Beside a robot's forearm, a 3.9 N m gearmotor inside a round can drives a long shaft inside a thinner tube, and one piece has to join motor, can and tube and carry the shaft's rear bearing. Measured forward from the motor's face, the can (53.98 mm outside, 2 mm wall) ends at 20 mm, the tube (38.1 mm outside, 2.1 mm wall) starts at 27 mm, and a clamp grips the tube from 28 to 38 mm. The motor has a 27.96 mm pilot 3.5 mm long and four M3 screws on a 29 mm square, turned 30° so that its socket clears the forearm. The bearing is 12 × 28 × 8 mm with a 0.5 mm shim, the shaft is 12.7 mm, and the can must come off for service. Output is 40 a year.

Motor, bearing, can and tube share one axis, so the piece is turned from 6061 bar.

A 28 mm bore, 12 mm deep, takes the motor's pilot, the shim and the bearing in a row: 3.5 + 0.5 + 8 mm. One bore therefore lines up motor and shaft. Beyond it, a 22 mm bore clears the shaft.

The rear spigot is 49.4 mm, with 0.3 mm a side in the drawn can, and two radial M3 screws hold the can so that it comes off. The front spigot is 33.65 mm and 25 mm long, for bonding into the tube. It reaches right under the clamp and backs up the 2.1 mm wall there.

A 7 mm collar between them matches the can's outside and has a 3 mm chamfer. Four M3 threads in the rear face, turned 30°, take the motor.

CAD program (build123d, mm):

```python
"""Can nose. z runs forward along the shaft, and the motor's face lies on z = 178."""

from math import atan2, ceil, cos, degrees, dist, hypot, pi, radians, sin, tan
from build123d import *

SHAFT_TUBE = (38.1, 2.1)
CAN_TUBE = (53.975, 2)
CAN_STEP = 85
CAN_FRONT = 205
BEARINGS = {"6910": (50, 72, 12, 130, "deep groove ball bearing 6910-2RS"), "6810": (50, 65, 7, 52, "deep groove ball bearing 6810-2RS"),
            "6806": (30, 42, 7, 26, "deep groove ball bearing 6806-2RS"), "6904": (20, 37, 9, 37, "deep groove ball bearing 6904-2RS"),
            "6004": (20, 42, 12, 69, "deep groove ball bearing 6004-2RS"), "3202": (15, 35, 15.9, 66, "double row angular contact ball bearing 3202-2RS"),
            "71910": (50, 72, 12, 130, "sealed angular contact ball bearing 71910"), "7204": (20, 47, 14, 110, "angular contact ball bearing 7204"),
            "30202": (15, 35, 11.75, 55, "taper roller bearing 30202"), "7001": (12, 28, 8, 21, "sealed angular contact ball bearing 7001"),
            "5013": (50, 80, 13, 270, "crossed roller bearing 5013, 20.9 kN"), "6204": (20, 47, 14, 106, "deep groove ball bearing 6204-2RS")}
K5, G5 = 0.01, 0.01  # on the diameter: a journal over its bearing's bore, and one under it that is drawn out by hand
M7 = 0.01
SHIM = 0.5  # a pack of 0.1 to 1, made up at assembly until its bearings have no end play
SEAT = {size: round(outside - M7, 2) for size, (_, outside, *_) in BEARINGS.items()}
CIRCLIPS = {8: (0.8, 7.6, 0.9, 3.2, 1.5, 1.2, 1.8, 0.2), 15: (1, 14.3, 1.1, 3.6, 2.2, 1.7, 3.3, 0.7), 20: (1.2, 19, 1.3, 4, 2.6, 2, 3.6, 1.3), 50: (2, 47, 2.15, 6.9, 5.1, 2.5, 6.3, 9.8)}
BORE_CLIPS = {35: (1.5, 37, 1.6, 5.4, 3.4, 2.5, 6.8, 3.5), 47: (1.75, 49.5, 1.85, 6.4, 4.4, 2.5, 7.3, 6.7)}
WAY = {sign + axis: Vector(*[(k == i) * (1 if sign == "+" else -1) for k in range(3)]) for i, axis in enumerate("xyz") for sign in "+-"}
LEAD_IN = 0.5
DOWN = (Align.CENTER, Align.CENTER, Align.MAX)


def polar(r, angle, centre=(0, 0)):
    return centre[0] + r * cos(radians(angle)), centre[1] + r * sin(radians(angle))


def corners(a, b, centre=(0, 0)):
    return [(centre[0] + i * a, centre[1] + j * b) for i in (-1, 1) for j in (-1, 1)]


def spots(face, level, points):
    """Places on a face such as "+z", their z pointing out of it. Points give the other two coordinates in the order x, y, z."""
    k = "xyz".index(face[1])
    return [Location(Plane((*p[:k], level, *p[k:]), z_dir=WAY[face])) for p in points]


def across(axis, level):
    """The sketch plane square to an axis, with the coordinates of spots()."""
    return {"x": Plane.YZ.offset(level), "y": Plane.XZ.offset(-level), "z": Plane.XY.offset(level)}[axis]


def rounded(points, radius=0):
    """A polygon whose corners (x, y) or (x, y, radius) are rounded."""
    turn = sum(p[0] * q[1] - q[0] * p[1] for p, q in zip(points, [*points[1:], points[0]]))
    points = list(points) if turn > 0 else list(points)[::-1]
    with BuildSketch(mode=Mode.PRIVATE) as sketch:
        Polygon(*[p[:2] for p in points], align=None)
        for p in points:
            if r := p[2] if len(p) > 2 else radius:
                fillet(sketch.vertices().sort_by_distance((*p[:2], 0))[0], r)
    return sketch.sketch


def oblong(x0, x1, y0, y1, radius=0):
    return rounded([(x0, y0), (x1, y0), (x1, y1), (x0, y1)], radius)


def turn_points(points, angle):
    return [polar(dist(p, (0, 0)), degrees(atan2(p[1], p[0])) + angle) for p in points]


def round_face(d, centre=(0, 0)):
    return Face(Wire.make_circle(d / 2)).moved(Location(centre))


def pad(sketch, axis, start, end, mode=Mode.ADD):
    """Extrudes a sketch along an axis from start to end."""
    extrude(across(axis, start) * sketch, amount=abs(end - start), dir=WAY[("+" if end > start else "-") + axis], mode=mode)


def pocket(sketch, axis, start, end):
    pad(sketch, axis, start, end, Mode.SUBTRACT)


def chamfered(points):
    """The corners of a section (r, z), with those given as (r, z, chamfer) broken."""
    out = []
    for k, p in enumerate(points):
        for q in (points[k - 1], points[(k + 1) % len(points)]) if len(p) > 2 else (p,):
            share = p[2] / dist(p[:2], q[:2]) if len(p) > 2 else 0
            out.append((p[0] + (q[0] - p[0]) * share, p[1] + (q[1] - p[1]) * share))
    return out


def turned(section, mode=Mode.ADD):
    revolve(Plane.XZ * rounded(section), Axis.Z, mode=mode)


def groove(shaft, at, outward):
    """The corners of a circlip's groove, rising along z; the clip lies against a face at 'at' and stands off it toward outward."""
    d, width = CIRCLIPS[shaft][1:3]
    z0, z1 = sorted((at, at + outward * width))
    return [(shaft / 2, z0), (d / 2, z0), (d / 2, z1), (shaft / 2, z1)]


def holes(face, level, points, d, depth):
    """Plain holes; one at a metric thread's diameter is tapped."""
    with Locations(*spots(face, level, points)):
        Cylinder(d / 2, depth, align=DOWN, mode=Mode.SUBTRACT)


def sunk(face, level, points, d, depth, mouth):
    with Locations(*spots(face, level, points)):
        add(Solid.revolve((Plane.XZ * rounded([(0, 0), (mouth / 2, 0), (d / 2, (d - mouth) / 2), (d / 2, -depth), (0, -depth)])).face(), 360, Axis.Z), mode=Mode.SUBTRACT)


def bores(face, level, points, d, depth):
    """Seats with a lead-in."""
    sunk(face, level, points, d, depth, d + 2 * LEAD_IN)


class WormSet:
    """A matched set from a gear maker, and its room in a case: a right-handed single-start worm, case-hardened and ground,
    and a throated wheel of CuAl10Ni on a steel hub, which it touches along lines. The cases are packed with grease.
    The wheel turns about z; the worm lies along y at x = centres, with its motor toward -y; the lid is on +z.
    The wheel's end play is measured before its upper bearing goes in, and taken out by the shim under that bearing.
    A screw behind the end cover clamps the far bearing on the worm. Without it the worm screws out of its wheel and slides out of that bearing;
    the wheel then lifts, and the bearing is pushed out through the cover's bore."""

    def __init__(self, name, module, teeth, worm_d, centres, width, thread, **sizes):
        self.name, self.module, self.teeth, self.worm_d, self.centres, self.width, self.thread = name, module, teeth, worm_d, centres, width, thread
        self.__dict__.update(sizes)
        self.lead, self.backlash, self.flank = pi * module, 0.1 * module, tan(radians(20))
        self.tip, self.root = worm_d / 2 + module, worm_d / 2 - 1.25 * module
        self.throat = worm_d / 2 - module  # the radius of the wheel's hollow
        self.wheel_tip = centres - self.throat + module / 3
        self.journal, outside, seat_width = BEARINGS[self.wheel_bearing][:3]
        self.seat_d, self.lip = SEAT[self.wheel_bearing], outside / 2 - 2.5
        self.worm_journal, self.tunnel, self.worm_seat = BEARINGS[self.worm_bearing][:3]
        self.hub, self.pilot = self.seat + seat_width, self.face - self.near - self.worm_seat
        self.worm_end, self.cover_at = self.far + self.ring - 0.5, self.far + self.worm_seat + 1.6  # ring: the width of the far bearing's inner ring
        self.clip = self.near + self.worm_seat + SHIM if self.tunnel in BORE_CLIPS else None  # a circlip takes the worm's thrust there, so that its motor can come off
        self.lid_screws = [polar((self.room + self.drum) / 2 - 0.1, a) for a in (60, 120, 180, 240, 300)]

    def half_thread(self, radius):
        return self.lead / 4 - (radius - self.worm_d / 2) * self.flank

    def gap(self, z):
        """The room that the thread sweeps between two teeth at a level, as the wheel rolls past it."""
        rolling, hob = self.module * self.teeth / 2, self.tip + 0.25 * self.module

        def edge(r, side):
            reached = []
            for k in range(-400, 401):
                x, y = polar(r, k / 10)
                if (radius := hypot(self.centres - x, z)) <= hob:
                    flank = self.lead * atan2(z, self.centres - x) / 2 / pi + side * (self.half_thread(radius) + self.backlash / 4)
                    reached.append(side * (k / 10 - degrees((y - flank) / rolling)))
            return *polar(r, side * max(reached)), z

        bottom, top = self.centres - (hob ** 2 - z ** 2) ** 0.5 + 0.01, self.wheel_tip + self.module / 2
        flanks = [[edge(bottom + (top - bottom) * t, side) for t in (0, 0.15, 0.4, 0.7, 1)] for side in (-1, 1)]
        return Face(Wire([Edge.make_spline([Vector(p) for p in f]) for f in flanks] + [Edge.make_line(flanks[0][k], flanks[1][k]) for k in (0, -1)]))

    def wheel(self, bore, clips=False):
        """A tooth stands on +x."""
        r, shoulder, side, end = (self.journal + K5) / 2, self.journal / 2 + 2.5, self.width / 2, self.hub + 6 * clips
        low, high = ([(r if x > r - K5 else x, z) for x, z in groove(self.journal, s * self.hub, s)] if clips else [] for s in (-1, 1))
        turned(chamfered([(bore / 2, -end, 0.5), (r, -end, 0.5), *low, (r, -self.seat), (shoulder, -self.seat), (shoulder, -side), (self.wheel_tip, -side),
                          (self.wheel_tip, side), (shoulder, side), (shoulder, self.seat), (r, self.seat), *high, (r, end, 0.5), (bore / 2, end, 0.5)]))
        revolve(Plane.XZ * round_face(2 * self.throat, (self.centres, 0)), Axis.Z, mode=Mode.SUBTRACT)
        gap = Solid.make_loft([self.gap((side + 0.1) * k / 3).outer_wire() for k in range(-3, 4)])
        add([Rot(0, 0, (k + 0.5) * 360 / self.teeth) * gap for k in range(self.teeth)], mode=Mode.SUBTRACT)

    def worm(self):
        """Along z; the groove's middle crosses +x at z = 0, and a slot takes the motor's tang."""
        r, slip, shank, half = (self.worm_journal + K5) / 2, (self.worm_journal - G5) / 2, round(self.root - 0.25, 1), self.thread / 2
        turned(chamfered([(0, -self.near - self.worm_seat), (r, -self.near - self.worm_seat, 0.5), (r, -self.near), (shank, -self.near), (shank, -half), (self.tip, -half),
                          (self.tip, half), (shank, half), (shank, self.far), (slip, self.far), (slip, self.worm_end, 0.5), (0, self.worm_end)]))
        flank = [(radius, self.lead / 2 - self.half_thread(radius) + self.backlash / 4) for radius in (self.root, self.tip + 0.5)]
        section = Plane.XZ * rounded([(radius, -z) for radius, z in flank] + flank[::-1])
        turn = Solid.sweep(section.face(), Edge.make_helix(self.lead, self.lead, self.worm_d / 2), is_frenet=True)
        count = ceil(self.thread / 2 / self.lead + 0.5)
        for k in range(-count, count):
            add(turn.moved(Location((0, 0, k * self.lead))), mode=Mode.SUBTRACT)
        self.tang_slot(-self.near - self.worm_seat)
        holes("+z", self.worm_end, [(0, 0)], self.end_screw, 16)

    def tang_slot(self, end):
        pocket(oblong(-self.tang / 2, self.tang / 2, -self.worm_journal, self.worm_journal), "z", end, end + self.worm_seat - 1)

    def lid_section(self):
        return chamfered([(self.lip, self.inner), (self.room - 0.05, self.inner, self.relief), (self.room - 0.05, self.half - self.lid), (self.drum, self.half - self.lid),
                          (self.drum, self.half, 0.3), (self.seat_d / 2, self.half, 0.5), (self.seat_d / 2, self.seat - SHIM), (self.lip, self.seat - SHIM)])

    def lid_room(self, top, at=0):
        """Lid recess and the wheel's pocket; at: a second wheel's x."""
        holes("+z", top, [(at, 0)], 2 * self.drum + 0.4, top - self.half + self.lid)
        bores("+z", self.half - self.lid, [(at, 0)], 2 * self.room, self.half - self.lid + self.inner)
        holes("+z", self.half - self.lid, [(at - x if at else x, y) for x, y in self.lid_screws], self.lid_screw, 3.5 * self.lid_screw)

    def wheel_room(self, top=None, at=0):
        """With the seat of the lower bearing."""
        self.lid_room(top or self.half, at)
        holes("+z", 0, [(at, 0)], 2 * self.lip, self.half)
        bores("-z", -self.half, [(at, 0)], self.seat_d, self.half - self.seat)

    def clip_groove(self):
        """The middle of the groove's face that is nearest the worm, its diameter and its width."""
        return (self.centres, -self.clip, 0), *BORE_CLIPS[self.tunnel][1:3]

    def worm_room(self):
        """A tunnel for the worm and both its bearings, the end cover's bore right through, and the motor's flange."""
        depth = self.face + self.far + self.worm_seat
        bores("-y", -self.face, [(self.centres, 0)], self.tunnel, depth)
        holes("-y", -self.face, [(self.centres, 0)], self.cover[0], 2 * depth)
        holes("-y", -self.face, corners(*self.motor_pitch, (self.centres, 0)), self.motor_screw, 3.5 * self.motor_screw)
        if self.clip:
            _, d, width = self.clip_groove()
            holes("+y", -self.clip, [(self.centres, 0)], d, width)


WRIST = WormSet("Wrist", 1.5, 32, 22, 35, 16, 24, wheel_bearing="6806", worm_bearing="7001", inner=9.5, seat=12, half=19, room=26.5, drum=34.5, lid=3, lid_screw=3, relief=1,
                far=18, near=24, face=36, tang=4.8, motor_pitch=(14.5, 14.5), motor_screw=3, ring=8, end_screw=5, cover=(22, 4))
NOSE_AT = CAN_FRONT - 27
CAN_SCREWS_AT = (CAN_FRONT - 12, CAN_STEP + 8)
MOTOR_TURN = 30
CAN_BORE = CAN_TUBE[0] - 2 * CAN_TUBE[1]
CAN_SPIGOT, TUBE_SPIGOT = CAN_BORE - 0.6, SHAFT_TUBE[0] - 2 * SHAFT_TUBE[1] - 0.25  # play for the bores of drawn tubes
CAN_NOSE = chamfered([(14, NOSE_AT, 0.5), (CAN_SPIGOT / 2, NOSE_AT, 0.5), (CAN_SPIGOT / 2, CAN_FRONT - 7), (CAN_TUBE[0] / 2, CAN_FRONT - 7), (CAN_TUBE[0] / 2, CAN_FRONT, 3), (TUBE_SPIGOT / 2, CAN_FRONT),
                      (TUBE_SPIGOT / 2, CAN_FRONT + 25, 0.5), (11, CAN_FRONT + 25), (11, NOSE_AT + 12), (14, NOSE_AT + 12)])
SMALL_MOTOR_SCREWS = corners(*WRIST.motor_pitch)


def can_screws(at):
    return [("+x", [(0, at)]), ("-y", [(0, at)])]


with BuildPart() as part:
    turned(CAN_NOSE)
    holes("-z", NOSE_AT, turn_points(SMALL_MOTOR_SCREWS, MOTOR_TURN), 3, 10.5)
    for face, points in can_screws(CAN_SCREWS_AT[0]):
        holes(face, float(face[0] + "1") * CAN_BORE / 2, points, 3, 9)

result = part.part
```
